This is one of the two pointed legs of a hand-held marking-out divider. It carries the pivot and a swivelling locking arc. Datum: pivot axis at the origin, point toward -x, legs meeting on y = 0, this leg on +y, mid-plane z = 0.

- Point at x = -200, y = 0, meeting the other leg's point before anything else touches.
- Pivot: 4.98 mm shank, with 13.5 mm caps bearing at z = ±4 and drawing the joint together.
- Other leg's head: a central leaf 2.66 mm thick, ending at x = -20.5 + 0.839y (y > 0). Outside that leaf, its shoulders lie at x = -20.9 - 0.839y (y < 0).
- Arc: flat on z = +4, on a rivet at (-63, 4.5). The rivet has a 3.48 mm shoulder on that face and a 2.49 mm shank, upset behind to a 4 mm, 90° cone.
- Load: 15 N sideways at the point.
- The point scratches steel daily.
- 6,000 a year.

The point must be hard while the holes stay machinable, so I use C45 and harden only the end. The blank is cut from plate and milled.

The other leg's central leaf calls for a fork. Its slot is 2.7 mm, leaving two 2.65 mm cheeks that the pivot draws on to the leaf. The floor is straight, so a slitting saw can cut it, and slanted to clear the leaf's end by 0.3 mm. The cheeks clear the other leg's shoulders by the same amount. The head's 8.5 mm radius supports the whole 13.5 mm cap.

The inner face stands back 0.2 mm, so the points close first. The bar is 8.3 × 8 mm down to x = -65, which keeps the rivet's shoulder on a flat face, then tapers as the bending moment falls. At the rivet hole, 15 × 137 = 2,055 N·mm gives about 23 MPa.

The pivot hole is 5 mm and the rivet hole 2.5 mm, both reamed. The rivet hole is countersunk behind for the upset end.

CAD program (FreeCAD, mm):

```python
"""Wing leg."""

import FreeCAD as App
import Part
from FreeCAD import Vector
from math import radians, tan

LENGTH, WIDTH, THICK = 200, 8.5, 8
RELIEF = 0.2  # the inner faces stand back, so that the points close first
TAPER_X, KNEE_X, POINT_X = -65, -166, -190
KNEE_W, KNEE_T = 6.1, 6
POINT_W, POINT_T = 3.1, 3.3
TIP = 0.2  # the flat that grinding leaves on the point
BEVEL_X, BEVEL_RUN = -78, 3
BEVEL, KNEE_BEVEL, POINT_BEVEL = 1, 0.8, 0.4  # on all four edges, but at the point only on the outer two
SECTIONS = [  # x, inner face, outer face, thickness
    (0, RELIEF, WIDTH, THICK),
    (TAPER_X, RELIEF, WIDTH, THICK),
    (KNEE_X, RELIEF, KNEE_W, KNEE_T),
    (POINT_X, 0, POINT_W, POINT_T),
    (-LENGTH, 0, TIP, TIP),
]
BEVELS = [  # x, inner bevel, outer bevel; below zero it has run out
    (BEVEL_X + BEVEL_RUN, -BEVEL, -BEVEL),
    (BEVEL_X - BEVEL_RUN, BEVEL, BEVEL),
    (KNEE_X, KNEE_BEVEL, KNEE_BEVEL),
    (POINT_X, -POINT_BEVEL, POINT_BEVEL),
    (-LENGTH, -POINT_BEVEL, -TIP / 4),
]
SEAM_X, SEAM_ANGLE, SEAM_GAP = -20.5, 50, 0.3
SEAM_R = 1.1  # the cutter's radius in the corner of the seam, small enough to clear the other leg's shoulder
FORK = 2.7  # its floor slants like the end of the other leg's leaf
PIVOT_D = 5
RIVET_AT = (-63, 4.5)
RIVET_HOLE = 2.5
RIVET_SINK = 4


def section(x):
    """Inner face, outer face and thickness of a leg at x."""
    a, b = next((a, b) for a, b in zip(SECTIONS, SECTIONS[1:]) if x >= b[0])
    return [u + (v - u) * (x - a[0]) / (b[0] - a[0]) for u, v in zip(a[1:], b[1:])]


def seam(y):
    """Point of the slanted end of a leg's head, y across the leg."""
    return SEAM_X - y / tan(radians(SEAM_ANGLE)), y


def leg_outline():
    outer = [(x, w) for x, _, w, _ in SECTIONS]
    inner = [(x, y) for x, y, _, _ in SECTIONS[:1:-1]]
    points = [*outer, *inner, seam(RELIEF), seam(-WIDTH), (0, -WIDTH)]
    points = [Vector(x, y, -THICK / 2) for x, y in points]
    head = Part.Arc(points[-1], Vector(WIDTH, 0, -THICK / 2), points[0])
    return Part.Face(Part.Wire([*Part.makePolygon(points).Edges, head.toShape()]))


def leg_bar():
    """What both legs share: outline, tapers, bevels and the pivot hole."""
    bar = leg_outline().extrude(Vector(0, 0, THICK))
    corner = Vector(*seam(RELIEF), 0)
    edge = min(bar.Edges, key=lambda e: e.CenterOfMass.distanceToPoint(corner))
    bar = bar.makeFillet(SEAM_R, [edge])

    front = [(2 * WIDTH, THICK / 2)] + [(x, t / 2) for x, _, _, t in SECTIONS[1:]]
    points = [*front, *[(x, -z) for x, z in reversed(front)], front[0]]
    side = Part.makePolygon([Vector(x, -2 * WIDTH, z) for x, z in points])
    tapers = Part.Face(side).extrude(Vector(0, 4 * WIDTH, 0))
    bar = bar.common(tapers)

    for edge, way in enumerate((-1, 1)):
        for up in (-1, 1):
            wires = []
            for x, *bevels in BEVELS:
                y, z = section(x)[edge] - way * bevels[edge], up * section(x)[2] / 2
                corners = [
                    Vector(x, y - way, z + up),
                    Vector(x, y + 2 * way, z + up),
                    Vector(x, y + 2 * way, z - 2 * up),
                ]
                wires.append(Part.makePolygon([*corners, corners[0]]))
            bar = bar.cut(Part.makeLoft(wires, True, True))
    return bar.cut(Part.makeCylinder(PIVOT_D / 2, 2 * THICK, Vector(0, 0, -THICK)))


def lap():
    """The room that the other leg's head takes."""
    room = Part.makeBox(
        8 * WIDTH, 4 * WIDTH, FORK, Vector(-4 * WIDTH, SEAM_GAP - 4 * WIDTH, -FORK / 2)
    )
    room = room.rotated(Vector(0, 0, 0), Vector(0, 0, 1), SEAM_ANGLE)
    return room.translated(Vector(SEAM_X, 0, 0))


leg = leg_bar().cut(lap())
rivet = Part.makeCylinder(RIVET_HOLE / 2, 2 * THICK, Vector(*RIVET_AT, -THICK))
sink = Part.makeCone(RIVET_SINK / 2, 0, RIVET_SINK / 2, Vector(*RIVET_AT, -THICK / 2))
leg = leg.cut(rivet.fuse(sink))

result = leg
Part.show(result)
```
